When a toy robot's left leg swings, this rod moves the left arm. Its lower end turns in a 4.2 mm round socket in the thigh, centred 27.6 mm from the robot's midplane and open toward it. The upper end snaps through a 3.8 mm throat into a 4.2 mm socket in a crank 3 mm thick, centred 33.5 mm from the midplane, 27 mm further back and 92 mm higher; the crank's axis rises outward by 16°, and the socket is entered 2 mm deep from the inner side. The crank's socket runs straight through, and a wall of the torso, 5.6 mm inward of the crank, keeps the ball from sliding out. Between them the rod must stay inside the pelvis wall, whose inner face is 23.1 mm out. Only the lower ball and its neck pass through that wall, by a curved slot 4.2 mm wide. A rod of opposite hand works across the midplane. A clutch limits the force to about 15 N, push or pull, at 1 to 2 strokes a second. The yearly need is 100,000.

The two sockets lie further out than the pelvis wall allows, so the rod can't run straight from one to the other. Its shank stands 20.3 mm from the midplane and bends outward above the pelvis to lie along the crank.

I mould it in acetal, because the upper 4 mm ball has to snap in and both then run without much grease. The section is 5 x 3.6 mm, with its edges bevelled by 0.5 mm. Over 96 mm between balls it buckles at π² x 2,600 x 17.9/96² = 50 N, more than three times the load. The shank is up to 9 mm off the line of force, and 15 N x 9 mm on a section modulus of 13.7 mm³ is 10 MPa, which is low for acetal.

The neck of the lower ball bears more. It is 3.2 mm thick and the ball's middle stands 4.8 mm out from the shank, so 15 N x 4.8 mm on 3.2 mm³ is 22 MPa. That is a third of acetal's yield stress, but the load reverses with each stroke, and a sharp corner between neck and shank would more than double the stress there. So the corner has a radius of 0.4 mm, which holds the rise to about 1.6 times. That radius needs a seat 4 mm across and the shank is only 3.6 mm thick, so the neck's root swells to 4 mm and tapers off into the shank. It still clears the pelvis wall's slot.

Nothing in the thigh's socket holds the lower ball in. So the foot has a tail that runs inward to 0.15 mm from the midplane. The opposite rod's tail meets it there, and each keeps the other's ball in place.

The model, in CadQuery:

```python
"""Pushrod left. The origin lies on the robot's midplane, level with the lower ball. X points outward, Y up along the rod, which leans 16° back, and Z forward."""

import math
import cadquery as cq

DRAFT = 1.0
HIP = (-2, 180)
SHOULDER, SHOULDER_TILT = (57.5, 279), 16  # a point on the crank's axis, as (x, z) from midplane and floor, and the angle at which that axis rises outward
HIP_LEVER, CRANK_LEVER, ROD_BALL, ROD_BALL_X, ROD_BALL_DEEP = 16.5, 8.5, 4, 27.6, 2  # where the balls lie in thigh and crank
ROD_THICK, ROD_WIDE, ROD_X, ROD_KNEE, ROD_GAP = 3.6, 5, 20.3, 26, 0.3  # a flat bar that buckles at 50 N, three times what the clutch lets through
ROD_FOOT = (HIP[0] - HIP_LEVER, HIP[1])
CRANK_BACK = -27
CRANK_THICK = 3


def heading(angle):
    """The unit vector at an angle in radians, as a complex number."""
    return complex(math.cos(angle), math.sin(angle))


def corners(points, fill):
    """An outline's corners, the ways of its sides, the angle at each corner and how far its radius reaches along the sides."""
    at, n = [complex(*p[:2]) for p in points], len(points)
    sides = [at[(k + 1) % n] - at[k] for k in range(n)]
    ratios = [sides[k] / sides[k - 1] for k in range(n)]
    turns = [math.atan2(ratio.imag, ratio.real) for ratio in ratios]
    reach = [(p[2] if len(p) > 2 else 0) * math.tan(abs(turn) / 2) for p, turn in zip(points, turns)]
    room = [min(1, fill * abs(sides[k]) / (reach[k] + reach[(k + 1) % n] or 1e-9)) for k in range(n)]
    return at, [s / abs(s) for s in sides], turns, [reach[k] * min(room[k - 1], room[k]) for k in range(n)]


def inset(points, by, least=0.3):
    """The outline moved inward; round corners keep the radius least."""
    at, ways, turns, reach = corners(points, 0.92)
    hand, out = math.copysign(1, sum(turns)), []
    for k, turn in enumerate(turns):
        p = at[k] + ways[k - 1] * heading(turn / 2) * complex(0, hand * by / math.cos(turn / 2))
        radius = reach[k] and max(reach[k] / math.tan(abs(turn) / 2) - by * math.copysign(1, turn * hand), least)
        out.append((p.real, p.imag, radius))
    return out


def outline(points, plane):
    """The lines and arcs through the corners, in their order, drawn on a workplane."""
    at, ways, turns, reach = corners(points, 0.99)
    spot = lambda p: (p.real, p.imag)
    wire = plane.moveTo(*spot(at[0] - ways[-1] * reach[0]))
    for k, turn in enumerate(turns):
        start, end, following = at[k] - ways[k - 1] * reach[k], at[k] + ways[k] * reach[k], (k + 1) % len(at)
        if reach[k]:
            middle = (start + end) / 2 - 1j * (end - start) / 2 * math.tan(turn / 4)
            wire = wire.threePointArc(spot(middle), spot(end))
        wire = wire.lineTo(*spot(at[following] - ways[k] * reach[following]))
    return wire.close()


def polar(centre, r, angle):
    return centre[0] + r * math.cos(math.radians(angle)), centre[1] + r * math.sin(math.radians(angle))


def flattened(solid):
    """A ruled loft with true planes for its flat sides."""
    straight = lambda edge: abs(edge.Length() - (edge.endPoint() - edge.startPoint()).Length) < 1e-6
    flat = lambda face: face.geomType() == "BSPLINE" and all(map(straight, face.Edges()))
    faces = [cq.Face.makeFromWires(face.outerWire()) if flat(face) else face for face in solid.Faces()]
    return cq.Solid.makeSolid(cq.Shell.makeShell(faces))


def slab(points, z1, bevel, draft=DRAFT):
    """An extrusion from z = 0 that narrows toward z1 by its draft, with a bevel at z1."""
    way = math.copysign(1, z1)
    ring = lambda z, more=0: outline(inset(points, more + abs(z) * math.tan(math.radians(draft))), cq.Workplane("XY", origin=(0, 0, z))).val()
    solid = cq.Solid.makeLoft([ring(0), ring(z1 - way * bevel), ring(z1, bevel)], True)
    return cq.Workplane(obj=flattened(solid))


def on_shoulder(x, y):
    """A point of the left shoulder's outline, as (x, z) of the torso."""
    p = complex(*SHOULDER) + complex(x, y) * heading(math.radians(SHOULDER_TILT))
    return p.real, p.imag


ROD_TOP = (on_shoulder(CRANK_BACK + ROD_BALL_DEEP, 0)[0], CRANK_LEVER, on_shoulder(CRANK_BACK + ROD_BALL_DEEP, 0)[1])
ROD_LOW = (ROD_BALL_X, *ROD_FOOT)
ROD_LONG, ROD_SLOPE = math.dist(ROD_TOP[1:], ROD_LOW[1:]), math.degrees(math.atan2(ROD_TOP[2] - ROD_LOW[2], ROD_TOP[1] - ROD_LOW[1]))


def make_pushrod_left():
    """Its head lies along the crank's flange. The tails of the two rods face each other, and keep both lower balls in their sockets."""
    tilt = math.degrees(math.atan(math.tan(math.radians(SHOULDER_TILT)) * math.sin(math.radians(ROD_SLOPE))))
    head = lambda along, up: polar(polar((ROD_TOP[0], ROD_LONG), along, tilt), up, tilt + 90)
    near, r, inner, outer, tail = -ROD_BALL_DEEP - ROD_GAP, ROD_THICK / 2, ROD_X - ROD_WIDE / 2, ROD_X + ROD_WIDE / 2, ROD_GAP / 2
    plan = [(tail, -r, 0.8), (outer, -r, 0.8), (outer, ROD_KNEE, 20), (*head(near, -10.6), 8), (*head(near, r), 0.8), (*head(near - ROD_WIDE, r), 0.8), (*head(near - ROD_WIDE, -9.4), 8),
            (inner, ROD_KNEE + 0.5, 20), (inner, r, 1), (tail + 3, r, 1), (tail + 3, 6.5, 0.8), (tail, 6.5, 0.8)]
    neck = r - 0.2
    root = [(outer + 0.05 - ROD_BALL_X, neck, 0.4), (outer - 0.05 - ROD_BALL_X, ROD_BALL / 2), (ROD_X - ROD_BALL_X, neck)]  # the lower neck meets the shank in a radius, on a swelling that tapers off inside
    part = slab(plan, r, bevel=0.5).union(slab(plan, -r, bevel=0.5))
    for at, angle, side, end in (((ROD_BALL_X, 0), 0, root, 1.7), (head(0, 0), tilt, [(-ROD_WIDE, neck)], CRANK_THICK - ROD_BALL_DEEP - 0.1)):
        plane = cq.Plane(origin=(*at, 0), xDir=(*polar((0, 0), 1, angle), 0), normal=(0, 0, 1))
        stud = outline([(side[-1][0], 0), (0, 0), (0, neck), *side], cq.Workplane(plane)).revolve(360, (0, 0), (1, 0))
        ball = (
            cq.Workplane(plane)
            .moveTo(-ROD_BALL / 2, 0)
            .threePointArc((0, ROD_BALL / 2), (end, math.sqrt((ROD_BALL / 2) ** 2 - end ** 2)))
            .lineTo(end, 0)
            .close()
            .revolve(360, (0, 0), (1, 0))
        )
        part = part.union(stud.union(ball))
    return part


result = make_pushrod_left()
```
